- One of 39 equal fins stacked at a pitch of 2 mm. Together they give 350 W to air that flows along +x.
- Datum: centre of the socket in plan.
- Pipe legs: eight, copper, 6.0 mm, upright, at x −15.25, −1.75, 11.75 and 25.25, y ±32.5. They carry the stack by grip alone.
- Fan holder: its plate meets the front edge at x −30. Its two arms reach back to x −22 and hook behind a corner at x −26, y ±38.7. Their barbs come in to y ±38.05.
- Drivers come down to nuts at x 51, y ±30.5, and need 13 mm of diameter.
- Air must not leak out sideways beside the legs.
- Limits: 105 wide, and no further back than x 60.
- The fins must hold their own spacing.
- Number: 780,000 a year.

At 780,000 a year everything has to come out of one progressive die, from one strip: soft aluminium 1050-H14, 0.4 thick. That leaves gaps of 1.6 at the given pitch.

Eight drawn collars, 5.92 inside, stretch by 0.08 over the legs and grip them all round. They rise 1.0 above the sheet, 2.5 thicknesses, which is what the die can draw.

Four hems turned under the front and rear corners hang 1.6 below the sheet and stand on the next fin, so no spacers are needed. Flanges 2.05 high on both sides reach just past the next fin's underside and close the stack from x −18.5 to 43.5.

In front, a tooth at each corner gives the holder's barb an edge, with a gullet behind it for the arm. At the rear the fin narrows to 42 with round bays, which leaves 7.5 mm round each nut's axis.

The model, in CadQuery:

```python
"""Fin."""

import cadquery as cq

PIPE_D = 6
PIPE_PITCH = 13.5
PIPE_COUNT = 4
LEG_Y = 32.5
LEG_SHIFT = 5
GROOVES = [(k - (PIPE_COUNT - 1) / 2) * PIPE_PITCH for k in range(PIPE_COUNT)]
LEGS = [(x + LEG_SHIFT, side * LEG_Y) for x in GROOVES for side in (1, -1)]
FIN_PITCH = 2
FIN_T = 0.4
FIN_W, FIN_FRONT, FIN_REAR = 91, -30, 59
FLANGE_FRONT, FLANGE_REAR, FLANGE_H, FLANGE_CUT, FIN_BEND_R = -18.5, 43.5, 2.05, 1, 0.4
TOOTH_X, TOOTH_Y, GULLET_X, GULLET_Y = -26, 38.7, -20.5, 36.5
TONGUE_Y, DRIVER_R, TAB_X, TAB_Y = 21, 8, 55, 22.5
HEM_R, HEM_L = FIN_PITCH / 2, 1  # its flat leg stands on the fin below
HEMS = [(FIN_FRONT, TOOTH_X, TOOTH_Y - HEM_R), (TAB_X, FIN_REAR, TAB_Y - HEM_R)]
COLLAR_D = PIPE_D - 0.08  # the pipe stretches the soft collar, which then grips it all round
COLLAR_H = 1  # a die draws 2.5 thicknesses at most


def rounded(corners, height):
    """A prism through corners (x, y, radius)."""
    prism = cq.Workplane("XY").polyline([c[:2] for c in corners]).close().extrude(height)
    for x, y, radius in corners:
        if radius:
            prism = prism.edges(cq.selectors.NearestToPointSelector((x, y, height / 2))).fillet(radius)
    return prism


def fin_side(edge, hem=0):
    """The fin's outline from nose to tail on the +y side, out to y = edge and that far past the start of the hems. The tooth takes the bracket's barb; the round bay lets the driver reach the rear nut."""
    tooth, tab = (y + hem for *_, y in HEMS)
    return [(FIN_FRONT, tooth, 0), (TOOTH_X, tooth, 0), (TOOTH_X, GULLET_Y, 0.5), (GULLET_X, GULLET_Y, 1.5), (FLANGE_FRONT, FIN_W / 2 - 1.5, 0.5), (FLANGE_FRONT, edge, 0),
            (FLANGE_REAR, edge, 0), (FLANGE_REAR, TONGUE_Y, DRIVER_R), (TAB_X, TONGUE_Y, 0.4), (TAB_X, tab, 0), (FIN_REAR, tab, 0)]


def tube(width, height, radius):
    """A bar along x with rounded edges, centred on the flanges' top."""
    return (
        cq.Workplane("XY", origin=(0, 0, FLANGE_H))
        .box(2 * FIN_REAR, width, height)
        .edges("|X")
        .fillet(radius)
    )


side = fin_side(FIN_W / 2)
fin = (
    tube(FIN_W, 2 * FLANGE_H, FIN_BEND_R + FIN_T)
    .cut(tube(FIN_W - 2 * FIN_T, 2 * (FLANGE_H - FIN_T), FIN_BEND_R))
    .intersect(rounded([(x, -y, r) for x, y, r in side] + side[::-1], FLANGE_H))
)
fin = fin.edges("|Y").edges(">Z").edges(">X").chamfer(FLANGE_CUT)

for front, rear, y in HEMS:
    middle, bottom = FIN_T - HEM_R, FIN_T - 2 * HEM_R
    hem = (
        cq.Workplane("YZ", origin=(front, 0, 0))
        .moveTo(y - HEM_L, FIN_T)
        .lineTo(y, FIN_T)
        .threePointArc((y + HEM_R, middle), (y, bottom))
        .lineTo(y - HEM_L, bottom)
        .lineTo(y - HEM_L, bottom + FIN_T)
        .lineTo(y, bottom + FIN_T)
        .threePointArc((y + HEM_R - FIN_T, middle), (y, 0))
        .lineTo(y - HEM_L, 0)
        .close()
        .extrude(rear - front)
    )
    fin = fin.union(hem).union(hem.mirror("XZ"))

legs = cq.Workplane("XY").pushPoints(LEGS)
collars = legs.circle((COLLAR_D + FIN_T) / 2).extrude(FIN_T + COLLAR_H)
bores = legs.circle(COLLAR_D / 2).extrude(FIN_T + COLLAR_H)

result = fin.union(collars).cut(bores)
```
